- Holds four glass separating funnels in a row, 100 sets a year.
- Datum: the middle of the shelf; x along the row, y back.
- Funnels at x ±68.75 and ±206.25, y 0. Each has a cone of 20 degrees a side and is held where the cone is 88 mm across. Below that, its stopcock reaches 34 mm from the axis and has to pass when the funnel is lifted out by hand.
- A full funnel weighs 1.4 kg.
- Four posts at (±238, ±77) with 16 mm seats. Their M5 studs stand up 14 mm and take a 1 mm washer and a nut.
- Hexane and water drip on it daily. The glass must not be chipped.

Glass set down by hand wants a thick, blunt edge that solvent doesn't attack. White phenolic laminate, 8 mm thick, gives that and needs no coating. Holes, seats and outline are routed in one setting, which keeps the row true to the post holes.

Each seat is a plain 88 mm hole with a 1 mm chamfer at the top. The funnel wedges in by its own cone, and the stopcock, 68 mm over its sweep, passes through.

The outline is 550 × 200 mm with 2 mm corners. At a seat only 200 − 88 = 112 mm of width is left. Four funnels and the shelf's own weight bend it there with about 3.2 N m, which gives 2.7 MPa. Stiffness matters more: it sags about 1 mm. The posts' studs pass 5.5 mm holes, and 8 mm of shelf with the washer leaves 5 mm of thread for the nut.

The part in CadQuery (millimetres):

```python
"""Shelf. White compact laminate, which bears the solvents and sags 1 mm under 6.5 kg."""

import cadquery as cq

CLEAR = {3: 3.4, 4: 4.5, 5: 5.5, 6: 6.6}
BASE_W = 550
STATION_PITCH = BASE_W / 4
STATIONS = [(k - 1.5) * STATION_PITCH for k in range(4)]
POST_X = 238
POST_Y = 77
STUD_D = 5
SHELF_D, SHELF_T, SHELF_CORNER = 200, 8, 2
SEAT_D, SEAT_CHAMFER = 88, 1

shelf = (
    cq.Workplane("XY")
    .box(BASE_W, SHELF_D, SHELF_T, centered=(True, True, False))
    .edges("|Z")
    .fillet(SHELF_CORNER)
    .faces(">Z")
    .workplane(origin=(0, 0, SHELF_T))
    .rarray(2 * POST_X, 2 * POST_Y, 2, 2)
    .hole(CLEAR[STUD_D])
    .faces(">Z")
    .workplane(origin=(0, 0, SHELF_T))
    .pushPoints([(x, 0) for x in STATIONS])
    .cskHole(SEAT_D, SEAT_D + 2 * SEAT_CHAMFER, 90)
)

result = shelf
```
